A driverless tractor backs its towing jaw onto a trailer's drawbar eye. This part stops the eye and centres it under the towing pin. All distances are from the pin's axis; "ahead" is toward the tractor.

- The eye is 100 mm across and 30 thick, with a 40 mm hole. The pin is 24.5 mm, with a tapered nose.
- The eye may arrive 50 mm to either side, dry and unlubricated.
- Two flat jaw plates lie above and below, 65 mm apart and 100 mm to each side.
- A mounting plate stands 78 mm ahead.
- A 12 mm sensor looks down 32 mm ahead and 24 mm to the left; keep its view free.
- Once coupled, the 44 mm shank swings 70 degrees each way.
- Under braking the trailer pushes the eye against this part with 5 kN.
- Outdoors; 150 a year.

A vee brings a round eye to one place. Its faces slope back at 38 degrees, so the eye slides home up to a friction of tan 38° = 0.78, which covers dry steel. At 45 degrees the tips would stand in the way of the swinging shank.

The corner lies 67 mm ahead of the pin. An eye resting on both faces is then 3.5 mm from true centre, within the pin's play in the hole. Each arm reaches 90 mm sideways and catches an eye up to 59 mm off.

It is one strip of 6 mm S235, laser cut and folded once, 65 mm wide so that it fills the jaw and can be welded to both plates. With the trailer straight behind, each face takes 3.2 kN. In a bend, with the shank at 38 degrees, one face takes the whole 5 kN. Spread over 60 mm of its length, that gives about 175 N/mm², under the 235 at which S235 yields.

The model, in CadQuery:

```python
"""Eye guide. y points ahead; the pin's axis is at x = 0, y = -465, and z = 0 is midway between the jaw plates."""

import math
import cadquery as cq

JAW_Z = (240, 305)
JAW_HALF = 100
GUIDE_T, GUIDE_Y, GUIDE_ANGLE = 6, -398, 38  # the eye slides home up to a friction of 0.78, and a shank of 44 swings 70 degrees each way

radius = 10  # the bend's inner one
width = JAW_Z[1] - JAW_Z[0]
angle = math.radians(GUIDE_ANGLE)

reach = JAW_HALF - 10
end_y = GUIDE_Y - reach * math.tan(angle)

# the outer side of the folded strip, seen on edge
outer_x = reach + GUIDE_T * math.sin(angle)
outer_end_y = end_y + GUIDE_T * math.cos(angle)
outer_y = GUIDE_Y + GUIDE_T / math.cos(angle)

result = (
    cq.Workplane("XY")
    .polyline([
        (-reach, end_y),
        (0, GUIDE_Y),
        (reach, end_y),
        (outer_x, outer_end_y),
        (0, outer_y),
        (-outer_x, outer_end_y),
    ])
    .close()
    .extrude(width / 2, both=True)
    .edges(cq.selectors.NearestToPointSelector((0, GUIDE_Y, 0)))
    .fillet(radius)
    .edges(cq.selectors.NearestToPointSelector((0, outer_y, 0)))
    .fillet(radius + GUIDE_T)
)
```
